For the elbow of a robot arm: holds the elbow's joint module under the upper arm's turning output. Datum: the arm's centre line, level with the elbow axis; x across the arm, z up.

- Output above: faces down at z = 50; 20 mm pilot, 2 high, six M4 threads on a 40 circle, three 4 mm dowels on a 28 circle.
- Elbow module: axis along x, 20 ahead of the centre line. Seat at x = 30, barrel 70 mm across toward −x, spigot 54 × 2, six M3 screws on a 62 circle, one 3 mm dowel.
- The forearm's link swings past at x = 37.5.
- A 4 mm lead leaves the output's centre sideways.
- A cover is screwed on from behind, 10 to either side and 46.5 up.
- Load: 30 N m bending with a level, loaded arm; 57 N m peak.
- 100 a year.

Output and module stand at right angles, and the barrel fills most of the corner between them. The link is therefore a 7 mm plate under the output and a 6 mm ring round the module's front, joined by a saddle that fills what is left. The saddle is 14.5 mm thick and 48 wide, and its underside follows the barrel with 0.5 mm of air.

If the plate alone took the 30 N m, it would see 30,000 / (48 × 7² / 6) = 77 MPa, more beside its holes. 7075 bears that with a wide margin and is milled from the block: cheek, inside, then plate.

The ring ends at x = 36, so the swinging forearm passes with 1.5 mm, and the M3 heads are sunk 3.2 mm to stay clear too. The plate has a pilot bore, dowel holes and a slot that lets the lead out sideways. Two M3 threads in its rear edge take the cover.

CAD program (CadQuery, mm):

```python
"""Elbow link. Between the plate and the ring it is a thick saddle that follows the module's barrel."""

import math
import cadquery as cq

PITCH = {2: 0.4, 2.5: 0.45, 3: 0.5, 4: 0.7, 5: 0.8, 6: 1, 8: 1.25, 26: 1.5}
CLEAR = {2: 2.4, 2.5: 2.9, 3: 3.4, 4: 4.5, 5: 5.5, 6: 6.6, 8: 9}
HEAD_BORE = {2.5: 5, 3: 6, 4: 7.5, 5: 9.5, 6: 11, 8: 14}
BODY_D = 70
RING_PCD = 62
PILOT = 20
LINK_PCD = 40
RING_BORE = 54
MOUNT_ANGLES = (0, 45, 135, 180, 225, 315)
DOWEL_PCD = 28
DOWEL_ANGLES = (90, 150, 270)
RING_DOWEL_ANGLE = 112.5
UPPER_ARM = 240
LINK_T, RING_T, RING_GAP, LEAD_SLOT = 7, 6, 1.5, 6
TWIST_FACE = 190
ELBOW_FACE_X = 37.5
NECK_W = 48
SADDLE_X = 21.5
ELBOW_AHEAD, ELBOW_CLOCK = 20, 35  # so far ahead, the elbow's covers let it bend to 130 degrees; turned 35 degrees about its axis, the module has both its plugs under the cover that this link carries
FOOT_BOLT_X = 10


def polar(r, angle):
    return r * math.cos(math.radians(angle)), r * math.sin(math.radians(angle))


def circle_of(pcd, angles):
    """Places on a bolt circle."""
    return [polar(pcd / 2, a) for a in angles]


def tapped(m, depth):
    """The cutter for a blind tapped hole along -Y. It ends in the drill's point."""
    core, drilled = m - PITCH[m], depth + 3 * PITCH[m]
    return (
        cq.Workplane("XY")
        .polyline([
            (0, 0),
            (m / 2, 0),
            (m / 2, -depth),
            (core / 2, -depth),
            (core / 2, -drilled),
            (0, -drilled - 0.3 * core),
        ])
        .close()
        .revolve(360, (0, 0), (0, 1))
    )


top, outer, half = UPPER_ARM - TWIST_FACE, ELBOW_FACE_X - RING_GAP, NECK_W / 2
inner = outer - RING_T
middle = (SADDLE_X + outer) / 2
Nearest = cq.selectors.NearestToPointSelector

# Cheek: the ring's disc and the neck, with the inside corners rounded for the cutter
neck = (
    cq.Workplane("YZ", origin=(SADDLE_X, 0, 0))
    .polyline([(-half, top), (-half, 0), (13, 5), (half, 32), (half, top)])
    .close()
    .extrude(outer - SADDLE_X)
    .edges(Nearest((middle, half, 32)))
    .fillet(20)
)
part = (
    cq.Workplane("YZ", origin=(SADDLE_X, -ELBOW_AHEAD, 0))
    .circle(BODY_D / 2)
    .extrude(outer - SADDLE_X)
    .union(neck)
    .edges(Nearest((middle, -half, 34.77)) + Nearest((middle, 14.13, 7.77)))
    .fillet(4.2)
)

# Room for the module's barrel behind the ring
barrel = cq.Workplane("YZ", origin=(0, -ELBOW_AHEAD, 0)).circle((BODY_D + 1) / 2).extrude(inner)
below = cq.Workplane("XY", origin=(0, -60, -60)).box(inner, 120, 80, centered=False)
ahead = cq.Workplane("XY", origin=(0, -60, -60)).box(inner, 60 - half, 120, centered=False)
part = part.cut(barrel).cut(below).cut(ahead)

# Plate
plate = (
    cq.Workplane("XY", origin=((outer - half) / 2, 0, top - LINK_T))
    .rect(outer + half, NECK_W)
    .extrude(LINK_T)
    .edges("|Z and <X")
    .fillet(9)
)
part = part.union(plate)

# Bore, screw and dowel holes where the module's front sits in the ring
ring_face = cq.Workplane(cq.Plane((outer, -ELBOW_AHEAD, 0), (0, *polar(1, ELBOW_CLOCK)), (1, 0, 0)))
part = (
    part.copyWorkplane(ring_face)
    .pushPoints([(0, 0)])
    .hole(RING_BORE)
    .copyWorkplane(ring_face)
    .pushPoints(circle_of(RING_PCD, MOUNT_ANGLES))
    .cboreHole(CLEAR[3], HEAD_BORE[3], 3.2)
    .copyWorkplane(ring_face)
    .pushPoints(circle_of(RING_PCD, [RING_DOWEL_ANGLE]))
    .hole(3)
)

# Pilot bore, lead slot, screw and dowel holes where the plate sits on the module's output
plate_face = cq.Workplane(cq.Plane((0, 0, top - LINK_T), (-1, 0, 0), (0, 0, -1)))
slot = 18
lead_slot = (
    cq.Workplane("XY", origin=(-(slot - 3) / 2, 0, top - LINK_T))
    .rect(slot + 3, LEAD_SLOT)
    .extrude(LINK_T)
    .edges("|Z")
    .fillet(2.9)
)
part = (
    part.copyWorkplane(plate_face)
    .pushPoints([(0, 0)])
    .hole(PILOT)
    .cut(lead_slot)
    .copyWorkplane(plate_face)
    .pushPoints(circle_of(LINK_PCD, range(30, 390, 60)))
    .hole(CLEAR[4])
    .copyWorkplane(plate_face)
    .pushPoints(circle_of(DOWEL_PCD, DOWEL_ANGLES))
    .hole(4)
)

# Where a cover bears on the flat at the back of the foot
for x in (-FOOT_BOLT_X, FOOT_BOLT_X):
    part = part.cut(tapped(3, 4.5).translate((x, half, top - LINK_T / 2)))

result = part
```
